The last pinion of a servo train, 50,000 a year. Heights are from the underside of the wheel that it carries.

- Carried wheel: hardened steel, 1.3 mm thick, bore 4.2 mm, fitted from below. It brings 0.18 N m at stall, as a 39 N tooth force.
- Driven wheel: aluminium, 30 teeth, module 0.4, 25 degrees, shifted -0.45, 8.0 mm away, from 1.7 to 5.4 mm. Its tooth force is 90 N.
- Bushes: 2.0 mm bore, from -5.85 to -4.55 mm and from 5.5 to 6.8 mm, closed at their outer ends.
- A loose gear with a 2.01 mm bore runs on the same axis between -4.5 and -0.05 mm, and presses sideways with about 12 N at stall.
- Speed 190 rpm, greased. The smallest reamer is 2 mm.

An 8.0 mm centre distance holds 40 teeth of module 0.4, which leaves 10 for the pinion. Their root diameter is 3.36 mm. A 2 mm bore would leave a 0.68 mm rim, thinner than the teeth are deep, so pinion and shaft are one piece.

It is turned from 42CrMo4 bar, hobbed, hardened, and ground on journals and stub. The hard surface suits both the bronze bushes and the loose gear.

The shaft is 1.985 mm, for 0.015 mm of play. It is weakest where it leaves the wheel. If both tooth forces add up, the lower bush carries 39.5 N, and 39.5 x 5.2 / 0.77 = 270 MPa, which hardened steel bears easily, even with the little that the loose gear adds.

The teeth are cropped to 4.225 mm over the lowest 1.3 mm, a stub pressed 0.025 mm into the wheel. Above it they run on at 5.08 mm across to 5.4 mm, covering the driven wheel's face. The shaft's ends stay 0.15 mm short of the closed bushes.

The part in build123d (millimetres):

```python
"""Final pinion."""

import math
from collections import namedtuple
from functools import cache
from build123d import *

DECK_Z = 13.8
Mesh = namedtuple("Mesh", "module angle pinion wheel shift topping backlash face")
MESHES = (
    Mesh(0.2, 20, 9, 41, 0.45, 0, 0.04, 1.3),
    Mesh(0.3, 20, 12, 31, 0.5, 0.05, 0.04, 0.9),  # 0.3 is the finest hob
    Mesh(0.3, 20, 14, 29, 0.4, 0, 0.04, 1.1),  # the pinion's rim is 1.2 tooth depths thick
    Mesh(0.3, 20, 10, 33, 0.5, 0.1, 0.04, 1.3),
    Mesh(0.4, 25, 10, 30, 0.45, 0.1, 0.05, 3.7),
)
DEDENDUM, ROOT_ROUND, EDGE = 1.25, 0.35, 0.1
MOTOR_DEDENDUM = 1.35  # the motor pinion's deeper roots clear the tips of the acetal wheel
END_PLAY, FLOAT = 0.05, 0.1  # under each gear, and at the top of each shaft: 0.2 in all
WHEEL_GAP = 0.4  # between overlapping wheels, of which the end float takes 0.25 at most
SHAFT_BORE, SHAFT_PLAY, SHAFT_CHAMFER, SHAFT_END_GAP = 2, 0.015, 0.15, 0.15
LOOSE_BORE, NOSE_D = 2.01, 3.2  # the wheel's press closes the bore a little; the nose carries it on down to the bush
BUSH_L = 1.3
WHEEL_BORES = {1: 3.5, 2: 4, 3: 3, 4: 4.2}
STUB_PRESS = {1: 0.09, 2: 0.04, 3: 0.035, 4: 0.025}  # in the three soft wheels the stub's teeth bite like a knurl
STUB_LEAD_IN = 0.15


def sin(angle):
    return math.sin(math.radians(angle))


def cos(angle):
    return math.cos(math.radians(angle))


def tan(angle):
    return math.tan(math.radians(angle))


def pinion_tip(mesh):
    return mesh.module * (mesh.pinion + 2 + 2 * (mesh.shift - mesh.topping))


WHEEL_Z = {gear: DECK_Z + BUSH_L + END_PLAY + sum(mesh.face + WHEEL_GAP for mesh in MESHES[: gear - 1]) for gear in range(1, 6)}
STACK_TOP = WHEEL_Z[5] + MESHES[4].face
COVER_BUSH_Z = STACK_TOP + FLOAT
PINION_TOP = {1: WHEEL_Z[3] - END_PLAY, 2: WHEEL_Z[4] - END_PLAY, 3: STACK_TOP, 4: STACK_TOP}
SHAFT_D, SHAFT_ENDS = SHAFT_BORE - SHAFT_PLAY, (DECK_Z + SHAFT_END_GAP, COVER_BUSH_Z + BUSH_L - SHAFT_END_GAP)


def involute_teeth(module, angle, count, shift, tip_d, backlash=0, dedendum=DEDENDUM):
    """The outline of a spur gear, with a tooth on +x."""
    pitch_r, tip_r = module * count / 2, tip_d / 2
    base_r, root_r = pitch_r * cos(angle), pitch_r - (dedendum - shift) * module
    thickness = module * (math.pi / 2 + 2 * shift * tan(angle)) - backlash

    def half_tooth(r):
        roll = math.acos(min(base_r / r, 1))
        return math.degrees(thickness / (2 * pitch_r) + tan(angle) - math.radians(angle) - math.tan(roll) + roll)

    def at(r, turn):
        return r * cos(turn), r * sin(turn)

    foot_r = root_r + ROOT_ROUND * module
    start_r = max(base_r, foot_r)
    flank = (start_r, (start_r + tip_r) / 2, tip_r)
    pitch, foot, land = 360 / count, half_tooth(start_r), half_tooth(tip_r)
    with BuildLine() as tooth:
        for side in (-1, 1):
            ThreePointArc(*[at(r, side * half_tooth(r)) for r in flank])
            if start_r > foot_r:
                Line(at(foot_r, side * foot), at(start_r, side * foot))
        CenterArc((0, 0), tip_r, -land, 2 * land)
        ThreePointArc(at(foot_r, foot), at(root_r, pitch / 2), at(foot_r, pitch - foot))
    return Face(Wire([Rot(Z=k * pitch) * edge for k in range(count) for edge in tooth.edges()]))


def turned(outline):
    """A solid of revolution about z, from its half section as (diameter, z) corners."""
    with BuildPart() as blank:
        with BuildSketch(Plane.XZ):
            Polygon(*[(d / 2, z) for d, z in outline], align=None)
        revolve(axis=Axis.Z)
    return blank.part


def bore_outline(d, length):
    """From the top of a through bore to its bottom, both mouths chamfered."""
    return [(d + 2 * EDGE, length), (d, length - EDGE), (d, EDGE), (d + 2 * EDGE, 0)]


def pinion_outline(gear):
    """The outside of a pinion from below; its wheel is pressed on a stub of the teeth, from z = 0 up to a shoulder."""
    stub_d, stub_l = WHEEL_BORES[gear] + STUB_PRESS[gear], MESHES[gear - 1].face
    tip_d, top = pinion_tip(MESHES[gear]), PINION_TOP[gear] - WHEEL_Z[gear]
    teeth = [(stub_d - 2 * STUB_LEAD_IN, 0), (stub_d, STUB_LEAD_IN), (stub_d, stub_l), (tip_d, stub_l), (tip_d, top - EDGE), (tip_d - 2 * EDGE, top)]
    if gear == 1:
        return teeth
    if gear == 2:
        foot = WHEEL_Z[1] - WHEEL_Z[gear]
        return [(NOSE_D - 2 * EDGE, foot), (NOSE_D, foot + EDGE), (NOSE_D, 0), *teeth]
    foot, head = (z - WHEEL_Z[gear] for z in SHAFT_ENDS)
    end_d = SHAFT_D - 2 * SHAFT_CHAMFER
    return [(end_d, foot), (SHAFT_D, foot + SHAFT_CHAMFER), (SHAFT_D, 0), *teeth, (SHAFT_D, top), (SHAFT_D, head - SHAFT_CHAMFER), (end_d, head)]


def pinion_teeth(mesh):
    dedendum = MOTOR_DEDENDUM if mesh is MESHES[0] else DEDENDUM
    return involute_teeth(mesh.module, mesh.angle, mesh.pinion, mesh.shift, pinion_tip(mesh), dedendum=dedendum)


def pinion_of(gear, bored):
    outline = pinion_outline(gear)
    foot, head = outline[0][1], outline[-1][1]
    inside = [(d, foot + z) for d, z in bore_outline(LOOSE_BORE, head - foot)] if bored else [(0, head), (0, foot)]
    with BuildPart() as pinion:
        add(turned(outline + inside))
        extrude(Pos(Z=foot) * pinion_teeth(MESHES[gear]), head - foot, dir=(0, 0, 1), mode=Mode.INTERSECT)
    return pinion.part


@cache
def make_final_pinion():
    """On gear 4; hardened, and solid with the centre shaft; it drives the output."""
    return pinion_of(4, bored=False)


result = make_final_pinion()
```
